A drone's video board turns 2.5 W into heat, 1.2 W of it in one processor. We need a cooler for it, in air that drifts from the nose to the rear and may reach 40 °C.

Datum: the board's top face, at the processor's centre.
- Processor: 10 × 10 × 1.2 mm, with a soft pad on top that works at 1.3 mm thick.
- Four spacers: 4 mm across, 2.5 mm high, 7.5 mm to each side, at 4.2 mm ahead and 11.8 mm behind. The 2 mm screws through them have 3.8 mm heads and also hold the camera mount below the board.
- Card socket: 1.7 mm high, starting 10.8 mm to the right.
- Room: 17 mm to each side, 7.9 mm ahead, 15 mm behind, 27 mm high.

We build 50,000 aircraft a year, with one cooler in each.

A constant section with fins along the airflow can be extruded in 6063, sawn to length and drilled. No mould is needed, and the metal conducts well. Black anodising helps it radiate.

The base is 31 mm wide, 22 mm long and 1.5 mm thick. It rests on the spacers, which set the pad's 1.3 mm, and passes 0.8 mm over the card socket. The pad is assumed to conduct 5 W/m K, so it costs only about 3 K at 1.2 W.

Seven fins, 1 mm thick, bring the height to 17.5 mm. They aren't evenly spaced: the two gaps over the screws are 4.6 mm wide, so the 3.8 mm heads and a driver fit between fins, and the others are 3.7 mm. The four holes are 2.4 mm.

The surface comes to about 6,700 mm². In gently moving air, at some 15 W/m² K, the rise is 2.5 / (15 × 0.0067) = 25 K. That is an estimate to be tested.

The model, in build123d:

```python
"""Heat sink. Stands on four spacers, on the mount's screws, and takes the processor's heat through a soft pad.

The origin is under the middle of the base, 3.6 mm behind the processor's centre and 2.5 mm above the board's top face.
The nose is toward -y, and z points up. PLATE_SCREWS and SINK_Y are measured from the aircraft's middle.
"""

from build123d import *

WALL = 1.5  # base
PLATE_SCREWS = [(x, y) for x in (-7.5, 7.5) for y in (-62.8, -46.8)]
SINK_Y, SINK_LONG, SINK_HIGH, SINK_HOLE, FIN_T, FINS = -55, 22, 17.5, 2.4, 1, (-15, -10.3, -4.7, 0, 4.7, 10.3, 15)
UP = (Align.CENTER, Align.CENTER, Align.MIN)


def sink_profile():
    with BuildSketch() as profile:
        Rectangle(FINS[-1] - FINS[0] + FIN_T, WALL, align=(Align.CENTER, Align.MIN))
        with Locations(*[(x, 0) for x in FINS]):
            Rectangle(FIN_T, SINK_HIGH, align=(Align.CENTER, Align.MIN))
    return profile.sketch


with BuildPart() as sink:
    extrude(Plane.XZ * sink_profile(), amount=SINK_LONG / 2, both=True)
    with Locations(*[(x, y - SINK_Y) for x, y in PLATE_SCREWS]):
        Cylinder(SINK_HOLE / 2, WALL, align=UP, mode=Mode.SUBTRACT)

result = sink.part
```
